- Upper half of a breaker's toggle, used in pairs astride a 3 mm cradle. It must also stop the toggle just short of straight, and fold it when the breaker trips, even with the handle held.
- Datum: the link's pivot on the cradle, breaker ON, x and z in the plane of motion.
- Pivot: shoulder rivet with a 3.6 mm tenon, fixed in the pair and turning in the cradle.
- Knee: a 5 mm pin at (-6.5, -29.3), on which the link turns.
- Fixed kicker pin: 6 mm diameter, centred at (-21.0, 6.4). At ON the link must rest against its underside.
- On a trip the cradle lifts the pivot by about 7 mm, while the kicker pin stays.
- Load: at most about 240 N in compression per link at ON (estimate).
- Quantity: 4,000 a year.

The link does two jobs in one flat piece of 2 mm mild steel: a strut between pivot and knee, and a horn that meets the kicker pin.

The strut is 11 mm wide with its holes 30 mm apart. Beside the knee hole it has (11 - 5.1) × 2 = 11.8 mm², so 240 N gives 20 MPa. The knee hole is 5.1 mm to turn on the pin. The pivot hole is 3.6 mm and is riveted fast.

The horn reaches 24 mm from the pivot, 3 mm past the kicker pin's centre. Its straight top edge lies 3.4 mm above the pivot, which is the pin's underside at ON, so the toggle stops there. When the cradle lifts the pivot, the pin holds the horn down. The link has to turn, and the knee folds whatever the handle does. The horn deepens from about 4 mm under the pin to nearly 8 mm at the strut, as the bending grows.

The blank is laser cut. Both holes are drilled in a jig, and the link is zinc plated.

The model, in CadQuery:

```python
"""Upper link. As it stands at ON, about its rivet, with its horn under the kicker pin."""

import math
import cadquery as cq

PLAY = 0.2  # of pins and plates that move on cut or moulded faces
HANDLE_AT, HANDLE_THROW = (0, 44), 12
CROSSBAR_AT = (20, 26)
LOST_MOTION = 0.9  # the toggle drives the crossbar this much further, as the cradle rises to its catch and the pins take up their play
CARRIER_PIN = (-34, 3)
TOGGLE_T = 2
TOGGLE_W = 11
PIVOT_D = 5
PIN_D = 4
IMPACT_D = 6
TENONS = {PIN_D: 3, PIVOT_D: 3.6, IMPACT_D: 4.5}  # of the shoulder rivets
TENON_D = TENONS[PIVOT_D]
TOGGLE_AT = (2, 79)
UPPER_L = 30
LOWER_L = 23.3
HORN_L = 24
YOKE_HALF = 7
ON_STOP_R = 44.5
PIVOT_HOLE = PIVOT_D + PLAY / 2


def turned(point, angle, about=(0, 0)):
    """A point (x, z), given from a pivot, after the pivot has turned about +y."""
    c, s = math.cos(math.radians(angle)), math.sin(math.radians(angle))
    return (about[0] + point[0] * c + point[1] * s, about[1] - point[0] * s + point[1] * c)


def less(a, b):
    return (a[0] - b[0], a[1] - b[1])


def heading(a, b):
    return math.degrees(math.atan2(b[1] - a[1], b[0] - a[0]))


def knee(pin):
    """Where the toggle's links meet, for this place of the carrier's rivet."""
    span = math.dist(TOGGLE_AT, pin)
    spread = math.degrees(math.acos((UPPER_L**2 + span**2 - LOWER_L**2) / (2 * UPPER_L * span)))
    return turned((UPPER_L, 0), -heading(TOGGLE_AT, pin) - spread, TOGGLE_AT)


KNEE_ON = knee(turned(CARRIER_PIN, -LOST_MOTION, CROSSBAR_AT))
KICKER_AT = turned((-YOKE_HALF - IMPACT_D / 2, ON_STOP_R), -HANDLE_THROW, HANDLE_AT)

end, horn = less(KNEE_ON, TOGGLE_AT), KICKER_AT[1] - IMPACT_D / 2 - TOGGLE_AT[1]
link = (
    cq.Workplane("XZ")
    .center(end[0] / 2, end[1] / 2)
    .slot2D(UPPER_L + TOGGLE_W, TOGGLE_W, heading((0, 0), end))
    .extrude(TOGGLE_T / 2, both=True)
)
horn_plate = (
    cq.Workplane("XZ")
    .polyline([(0, horn), (-HORN_L, horn), (-HORN_L, 0), (0, -TOGGLE_W / 2)])
    .close()
    .extrude(TOGGLE_T / 2, both=True)
    .edges("|Y")
    .fillet(1)
)
tenon_hole = cq.Workplane("XZ").circle(TENON_D / 2).extrude(TOGGLE_T, both=True)
pivot_hole = cq.Workplane("XZ").moveTo(*end).circle(PIVOT_HOLE / 2).extrude(TOGGLE_T, both=True)

result = link.union(horn_plate).cut(tenon_hole).cut(pivot_hole)
```
